- Links a lifting actuator to a cleaning tool that must hang when raised and float freely when lowered.
- Datum: the tool's flat top is z 0; x 0 is the plane against which the actuator's joint runs.
- The tool offers two M4 studs at x −20, 16 mm apart.
- The actuator's eye is 11 mm wide, its middle at x 7.3. Its pin has a 6 mm shoulder and crosses x 0 at right angles.
- Holding the tool up, the pin sits at z 34. Lowered, it must be free to move 20 mm down from there.
- Load: about 50 N in a normal lift, 200 N if the tool jams.
- Spray, detergent and grit. Two per robot, 4,000 a year.

A plain angle does this: a foot on the studs and an upright with a slot. I cut and bend it from 3 mm stainless sheet, since it works in spray and a coating would wear off where the pin slides.

The slot is 6.3 mm wide, 0.3 mm more than the pin, and 26 mm long: 20 mm of float plus the pin itself. The pin lifts against its upper end at z 34, with 6 mm of metal above.

The jam load decides the thickness. It pulls 27.3 mm from the stud line, so the foot sees 200 × 27.3 = 5.5 N m. Across the two holes 21 mm of width remain, which gives 173 MPa, below the sheet's yield of about 205. At 2 mm it would be 390 MPa, and the foot would bend. A normal lift stays near 43 MPa.

The model, in FreeCAD:

```python
"""Float bracket."""

import math

import FreeCAD as App
import Part
from FreeCAD import Vector

X, Y, Z = Vector(1, 0, 0), Vector(0, 1, 0), Vector(0, 0, 1)
SIDES = (-1, 1)
CLEAR = {3: 3.4, 4: 4.5, 5: 5.5, 6: 6.6}  # clearance holes by thread; tapped holes are drawn at the thread's size
BRACKET_T = 3
FOOT_X = 20
FOOT_PITCH = 16
BRACKET_W = 30
FLOAT_PIN = 34
FLOAT = 20
FLOAT_SLOT = 6.3


def corners(shape, x, z):
    """The edges through the sheet's thickness, by the x and z of their middles."""
    return [
        e for e in shape.Edges
        if abs(e.CenterOfMass.x - x) < 1e-3 and abs(e.CenterOfMass.z - z) < 1e-3
    ]


pin_z = FLOAT_PIN
pin_d = 6
slot = FLOAT

t, half = BRACKET_T, BRACKET_W / 2
back = -2 * t - FOOT_X - 3
top = pin_z + pin_d + 3

# Side profile of the bent sheet; the inside radius is t
p1 = Vector(back, -half, 0)
p2 = Vector(-2 * t, -half, 0)
p3 = Vector(0, -half, 2 * t)
p4 = Vector(0, -half, top)
p5 = Vector(-t, -half, top)
p6 = Vector(-t, -half, 2 * t)
p7 = Vector(-2 * t, -half, t)
p8 = Vector(back, -half, t)
bend = Vector(-2 * t, -half, 2 * t)
diagonal = (X - Z) * math.sqrt(0.5)
profile = Part.Wire([
    Part.LineSegment(p1, p2).toShape(),
    Part.Arc(p2, bend + diagonal * (2 * t), p3).toShape(),
    Part.LineSegment(p3, p4).toShape(),
    Part.LineSegment(p4, p5).toShape(),
    Part.LineSegment(p5, p6).toShape(),
    Part.Arc(p6, bend + diagonal * t, p7).toShape(),
    Part.LineSegment(p7, p8).toShape(),
    Part.LineSegment(p8, p1).toShape(),
])
bracket = Part.Face(profile).extrude(Y * BRACKET_W)
bracket = bracket.makeFillet(3, corners(bracket, back, t / 2))
bracket = bracket.makeFillet(8, corners(bracket, -t / 2, top))

for s in SIDES:
    hole = Part.makeCylinder(CLEAR[4] / 2, t + 2, Vector(-FOOT_X, s * FOOT_PITCH / 2, -1))
    bracket = bracket.cut(hole)

# Slot for the pin
r = FLOAT_SLOT / 2
low = pin_z - slot - pin_d / 2 + r
high = pin_z + pin_d / 2 - r
s1 = Vector(-t - 1, -r, low)
s2 = Vector(-t - 1, r, low)
s3 = Vector(-t - 1, r, high)
s4 = Vector(-t - 1, -r, high)
outline = Part.Wire([
    Part.Arc(s1, Vector(-t - 1, 0, low - r), s2).toShape(),
    Part.LineSegment(s2, s3).toShape(),
    Part.Arc(s3, Vector(-t - 1, 0, high + r), s4).toShape(),
    Part.LineSegment(s4, s1).toShape(),
])
bracket = bracket.cut(Part.Face(outline).extrude(X * (t + 2)))

result = bracket
Part.show(result)
```
